People will use this lid as a step: it closes the left pod of an excavator pedal drive, and must take a 1,000 N foot. Datum, mm: x from the base's free end, y to the rear, z from the floor.

Below it lies a tub that ends at z 56 and rises at 25 degrees behind y 39. A 3 mm sponge cord in the tub's rim stands 0.9 proud and seals against the lid; inside the rim, a lip 2 high locates the lid. M4 screws come up at (84, -37), (182, -37), (80, 38) and (186, 38) through metal sleeves. The output housing, 52 across with a 3 mm O-ring on a 48 groove at x 72.2, lies on the axis y 0, z 56. On the same axis stand a metal bracket, radius 33, x 97 to 117.5, with a 6 wide notch in its crown, and a 42 mm gear motor up to x 185.5. The bracket may carry the foot; the motor may not.

Provide a recess for a bonded grip pad 4.5 thick. Stay below z 120 and within x 62 to 220. Rain and hose jets. 100 a year.

The foot decides the inside of this lid, and 100 a year decide the process: PA12, printed from powder and painted, with no mould to pay for.

The top is an arch of 125 mm radius, highest at z 107.5. Under the pad's recess 3 mm of skin remains. Three ribs across and two along stiffen it, each 3 mm thick and 6 mm high. Only the front one of the two along is lower, about 3.3 mm from x 76.5 to 118.5, where it passes over the housing and the bracket.

A saddle, 6 mm thick and 44 mm wide, hangs 0.3 mm above the bracket. A foot closes that gap and then stands on metal. With the notch taken off, 1,000 N on 6 x 38 mm is 4.4 MPa. The gear motor stays free, 9 mm under the ribs. But only a foot near the saddle stands on metal. Past the bracket, from x 117.5 to the pad's end at x 190, skin and ribs alone carry it, and no sum here proves them: load a printed and painted lid with 1,000 N at x 150 before the first batch is made.

Posts of 13 mm hold headed brass inserts, in holes 5.6 mm wide and 10 mm deep. The heads lie at the parting, so each screw clamps them onto the tub's sleeves, metal to metal. The half collar round the housing has a 52.6 mm bore, which squeezes the O-ring by 23%.

CAD program (CadQuery, mm):

```python
"""Upper shell left."""

import math
import cadquery as cq

AXIS_Z = 56
PLATE_T = 10
POD_X0, POD_X1 = 68, 198
POD_MID = (POD_X0 + POD_X1) / 2
ARCH_Y, ARCH_Z, ARCH_R = 35, -17.5, 125
ARCH_FRONT, ARCH_REAR = -45, 6.3  # degrees from upright
TOE, HEEL, SHOULDER = (-40, PLATE_T), (54.5, PLATE_T), (75.5, 73)
FRONT_BULGE, REAR_BULGE, BACK_BULGE = (-52.8, 41), (66.5, 38), (64.5, 92)
CORNER_R = (9, 13, 9, 5, 7)  # toe, heel, shoulder, ridge, brow
BEVEL_L, BEVEL_IN = 5, 3.5
FIELD_IN, FIELD_DEEP = 6.5, 0.6
BOSS_X, BOSS_R, FLARE_MID, FLARE_FOOT = 64, 31.5, (67, 34), (69, 39)  # round the output, (x, radius)
SEAM_KINK, SEAM_SLOPE = 39, 25  # level at the axis up to this y, then rising
TREAD_LEAN, TREAD_T, TREAD_GAP = -19.5, 4.5, 0.8
TREAD_EDGE = [(0, 2, 12), (22, 0.7, 40), (57.5, 2.1, 1.5), (57.5, -1.4, 2), (45, -6.5, 5), (43.7, -13, 40), (43.7, -27, 40),
              (45.3, -34, 5), (57.5, -37.8, 2), (57.5, -41, 1.5), (22, -42.4, 40), (0, -40.8, 12)]  # with each corner's radius
SCOOP_IN, SCOOP_SLOPE, SCOOP_DEEP = 46.5, 3, 2
SCOOP_ENDS = [((46.5, -7.3), (60, -2)), ((46.5, -33), (60, -37.2))]
WALL, ARCH_WALL = 3, 7.5
RIM_X, RIM_FRONT, RIM_REAR, RIM_R, RIM_H = 7.2, -47.2, 67.5, 6, 5  # inner edge of the flange at the seam
PRINT_PLAY = 0.3
COLLAR_L, COLLAR_BORE = 11.5, 52.6  # round the bearing housing; squeezes its O-ring 23%
FRONT_POST, REAR_POST = (49, -37), (53, 38)  # (distance from the pod's middle, y); the rear ones join the seam's flange
POSTS = [(POD_MID + way * u, y) for way in (-1, 1) for u, y in (FRONT_POST, REAR_POST)]
POST_D = 13
INSERT_D, INSERT_L, INSERT_HEAD_D, INSERT_HEAD_T = 5.6, 8, 7, 1
RIB_T, RIB_H, RIB_XS, RIB_ANGLES = 3, 6, (125, 147, 169), (-29, -5)
SADDLE_T, SADDLE_W = 6, 44
FLAT_X0 = 76.5
WALL_X0 = 97
WALL_X1 = 117.5
WALL_R = 33
BASE = (True, True, False)


def polar(r, degrees):
    return r * math.cos(math.radians(degrees)), r * math.sin(math.radians(degrees))


def arch(angle, r=ARCH_R):
    """(y, z) on the arched top."""
    return ARCH_Y + r * math.sin(math.radians(angle)), ARCH_Z + r * math.cos(math.radians(angle))


def on_arch(angle, x=POD_MID):
    """The plane that touches the arch at this angle, its y to the rear."""
    return cq.Plane((x, *arch(angle)), (1, 0, 0), (0, *polar(1, 90 - angle)))


def under_arch(depth):
    """All that lies deeper than this under the arch."""
    plane = cq.Plane((POD_X0 / 2, ARCH_Y, ARCH_Z), (0, 0, -1), (1, 0, 0))
    return cq.Workplane(plane).circle(ARCH_R - depth).extrude(POD_X1)


def about_axis(x):
    """The plane across the output axis at x: its x points to the rear, its y up."""
    return cq.Plane((x, 0, AXIS_Z), (0, 1, 0), (1, 0, 0))


def seam_line(over, front=-100, rear=100):
    """(y, z) at the front, the kink and the rear, at this distance over the parting of the shells."""
    kink, level = SEAM_KINK - over * math.tan(math.radians(SEAM_SLOPE / 2)), AXIS_Z + over
    return [(front, level), (kink, level), (rear, level + (rear - kink) * math.tan(math.radians(SEAM_SLOPE)))]


def seam_band(low, high):
    """The layer between two distances over the parting of the shells."""
    return cq.Workplane("YZ").polyline(seam_line(low) + seam_line(high)[::-1]).close().extrude(POD_X1 + 10)


def plan(end, front, rear, radius, grow=0.0):
    """An upright prism on a rounded rectangle that keeps its distance from both ends of the pod."""
    return (
        cq.Workplane("XY", origin=(POD_MID, (front + rear) / 2, 0))
        .box(POD_X1 - POD_X0 - 2 * (end - grow), rear - front + 2 * grow, 2 * AXIS_Z, centered=BASE)
        .edges("|Z")
        .fillet(radius + grow)
    )


def circle_through(*points):
    """The centre and the radius of the arc through three points."""
    arc = cq.Edge.makeThreePointArc(*[cq.Vector(*point) for point in points])
    return arc.arcCenter(), arc.radius()


def over_sole(wall, way, deep):
    """The point this deep inside both the sole and a curved wall, at the front (-1) or the rear (1)."""
    centre, radius = wall
    z = PLATE_T + deep
    return cq.Vector(centre.x + way * math.sqrt((radius - deep) ** 2 - (z - centre.y) ** 2), z)


def between_walls(one, two, deep, corner):
    """The point this deep inside two curved walls, next to their corner."""
    (p, a), (q, b) = one, two
    a, b = a - deep, b - deep
    distance, along = (q - p).Length, (q - p).normalized()
    u = (a**2 - b**2 + distance**2) / (2 * distance)
    v = math.sqrt(a**2 - u**2)
    aside = cq.Vector(-along.y, along.x)
    return min((p + along * u + aside * w for w in (-v, v)), key=lambda point: (point - cq.Vector(*corner)).Length)


def arc_middle(centre, start, end):
    """The middle of the short arc between two points."""
    return centre + (start + end - centre * 2).normalized() * (start - centre).Length


def profile(x, inset=0.0):
    """The pod's section at x: flat sole, leaning rear wall, back slope, long arch and bulging front."""
    ridge, brow = arch(ARCH_REAR), arch(ARCH_FRONT)
    rear = circle_through(HEEL, REAR_BULGE, SHOULDER)
    back = circle_through(SHOULDER, BACK_BULGE, ridge)
    top = cq.Vector(ARCH_Y, ARCH_Z), ARCH_R
    front = circle_through(brow, FRONT_BULGE, TOE)

    # centres of the rounded corners
    toe, heel, shoulder, ridge_in, brow_in = (inset + max(radius - inset, 1.5) for radius in CORNER_R)
    corners = [
        over_sole(front, -1, toe),
        over_sole(rear, 1, heel),
        between_walls(rear, back, shoulder, SHOULDER),
        between_walls(back, top, ridge_in, ridge),
        between_walls(top, front, brow_in, brow),
    ]

    start, here = (cq.Vector(corner.x, PLATE_T + inset) for corner in corners[:2])
    section = cq.Workplane("YZ", origin=(x, 0, 0)).moveTo(start.x, start.y).lineTo(here.x, here.y)
    for (centre, radius), corner, following in zip((rear, back, top, front), corners[1:], corners[2:] + corners[:1]):
        first, last = (centre + (c - centre).normalized() * (radius - inset) for c in (corner, following))
        section = section.threePointArc(arc_middle(corner, here, first), first)
        section = section.threePointArc(arc_middle(centre, first, last), last)
        here = last
    return section.threePointArc(arc_middle(corners[0], here, start), start).close().val()


def hull(inset, end, bevel_l, bevel_in):
    """The section drawn along the pod, with a bevel round each end."""
    rows = [(POD_X0 + end, inset + bevel_in), (POD_X0 + end + bevel_l, inset), (POD_X1 - end - bevel_l, inset), (POD_X1 - end, inset + bevel_in)]
    return cq.Workplane(obj=cq.Solid.makeLoft([profile(x, i) for x, i in rows], True))


def tread_edge(grow):
    """The tread's outline, on the plane that touches its middle."""
    half = [(u, ARCH_R * math.sin(math.radians(a - TREAD_LEAN)), r) for u, a, r in TREAD_EDGE]
    corners = half[::-1] + [(-u, v, r) for u, v, r in half[1:-1]]
    points = [cq.Vector(u, v) for u, v, _ in corners]
    arcs = []
    for i, (_, _, radius) in enumerate(corners):
        corner = points[i]
        back = (points[i - 1] - corner).normalized()
        ahead = (points[(i + 1) % len(points)] - corner).normalized()
        angle = back.getAngle(ahead) / 2
        reach = radius / math.tan(angle)
        middle = corner + (back + ahead).normalized() * (radius / math.sin(angle) - radius)
        arcs.append((corner + back * reach, middle, corner + ahead * reach))
    edge = cq.Workplane(on_arch(TREAD_LEAN)).moveTo(arcs[-1][2].x, arcs[-1][2].y)
    for start, middle, end in arcs:
        edge = edge.lineTo(start.x, start.y).threePointArc(middle, end)
    return edge.close().offset2D(grow)


def tread_blank(grow):
    """The layer of the arch that the tread fills."""
    return tread_edge(grow).extrude(20, both=True).cut(under_arch(TREAD_T))


def scoop():
    """The hollow beside the tread's waist, at the blind end; its walls slope."""
    hollow = (
        cq.Workplane("XZ", origin=(POD_MID, *arch(0)))
        .polyline([
            (SCOOP_IN - SCOOP_SLOPE, SCOOP_DEEP),
            (SCOOP_IN + SCOOP_SLOPE, -SCOOP_DEEP),
            (POD_X1 - POD_MID, -SCOOP_DEEP),
            (POD_X1 - POD_MID, SCOOP_DEEP),
        ])
        .close()
        .revolve(-ARCH_FRONT, (0, -ARCH_R, 0), (1, -ARCH_R, 0))
    )
    for (inner, outer), way in zip(SCOOP_ENDS, (-1, 1)):
        a, b = (cq.Vector(POD_MID + u, *arch(angle)) for u, angle in (inner, outer))
        foot = cq.Vector(a.x, *arch(inner[1] + way * math.degrees(1.5 * SCOOP_SLOPE / ARCH_R), ARCH_R - SCOOP_DEEP))
        end = cq.Plane(a, b - a, (b - a).cross(foot - a) * way)
        hollow = hollow.intersect(cq.Workplane(end).box(2 * POD_X1, 2 * POD_X1, POD_X1, centered=BASE))
    return hollow


def skin():
    """The left pod's outer shape, as one solid."""
    pod = hull(0, 0, BEVEL_L, BEVEL_IN)
    for x, way in ((POD_X0, 1), (POD_X1, -1)):
        field = cq.Workplane("YZ", origin=(x, 0, 0)).newObject([profile(x, FIELD_IN)]).toPending()
        pod = pod.cut(field.extrude(way * FIELD_DEEP))
    boss = (
        cq.Workplane("XY", origin=(0, 0, AXIS_Z))
        .moveTo(BOSS_X, BOSS_R)
        .threePointArc(FLARE_MID, FLARE_FOOT)
        .lineTo(FLARE_FOOT[0], 0)
        .lineTo(BOSS_X, 0)
        .close()
        .revolve(360, (0, 0, 0), (1, 0, 0))
    )
    hollow = scoop()
    return pod.union(boss).cut(hollow).cut(hollow.mirror("YZ", (POD_MID, 0, 0)))


def room():
    """The room within the walls"""
    return hull(WALL, FIELD_DEEP + WALL, WALL, BEVEL_IN - 1).intersect(under_arch(ARCH_WALL))


def filler():
    """Bosses and ribs end in the middle of the wall"""
    return hull(WALL / 2, WALL, WALL, BEVEL_IN - 1).intersect(under_arch(TREAD_T + 1))


def casing():
    """Both shells before they are parted: the hollow skin with its seam flange and the collar for the bearing housing."""
    flange = seam_band(-RIM_H, RIM_H).cut(plan(RIM_X, RIM_FRONT, RIM_REAR, RIM_R))
    collar = cq.Workplane(about_axis(BOSS_X)).circle(BOSS_R).extrude(COLLAR_L)
    return skin().cut(room().cut(flange).cut(collar))


def housing_way():
    return cq.Workplane(about_axis(BOSS_X - 1)).circle(COLLAR_BORE / 2).extrude(2 * COLLAR_L)


def make_upper_shell_left():
    inner = (
        cq.Workplane("XY")
        .pushPoints([(x, 0) for x in RIB_XS])
        .box(RIB_T, 4 * WALL_R + 2 * ARCH_Y, 2 * AXIS_Z, centered=BASE)
    )
    for angle in RIB_ANGLES:
        rib = cq.Workplane(on_arch(angle)).workplane(offset=-3 * RIB_H)
        inner = inner.union(rib.box(POD_X1 - POD_X0, RIB_T, 3 * RIB_H, centered=BASE))
    inner = inner.cut(under_arch(ARCH_WALL + RIB_H))
    # a foot presses the saddle onto the bracket
    foot = cq.Workplane("XY", origin=((WALL_X0 + WALL_X1) / 2, 0, AXIS_Z)).box(SADDLE_T, SADDLE_W, AXIS_Z, centered=BASE)
    bracket = cq.Workplane(about_axis(FLAT_X0)).circle(WALL_R + PRINT_PLAY).extrude(WALL_X1 + 1 - FLAT_X0)
    inner = inner.union(foot).cut(bracket).cut(seam_band(-2 * AXIS_Z, RIM_H + 1))

    posts = cq.Workplane("XY", origin=(0, 0, AXIS_Z)).pushPoints(POSTS).circle(POST_D / 2).extrude(AXIS_Z)
    lower_flange = seam_band(-RIM_H, 0).cut(plan(RIM_X, RIM_FRONT, RIM_REAR, RIM_R, -PRINT_PLAY))
    inner = (
        inner.union(posts)
        .cut(lower_flange)  # the lower flange rises beside the rear posts
        .intersect(filler())
    )

    inserts = cq.Workplane("XY", origin=(0, 0, AXIS_Z)).pushPoints(POSTS).circle(INSERT_D / 2).extrude(INSERT_L + 2)
    heads = (
        cq.Workplane("XY", origin=(0, 0, AXIS_Z))
        .pushPoints(POSTS)
        .circle(INSERT_HEAD_D / 2 + PRINT_PLAY)
        .extrude(INSERT_HEAD_T)
    )
    return (
        casing()
        .intersect(seam_band(0, 2 * AXIS_Z))
        .union(inner)
        .cut(tread_blank(TREAD_GAP / 2))
        .cut(housing_way())
        .cut(inserts)
        .cut(heads)
    )


result = make_upper_shell_left()
```
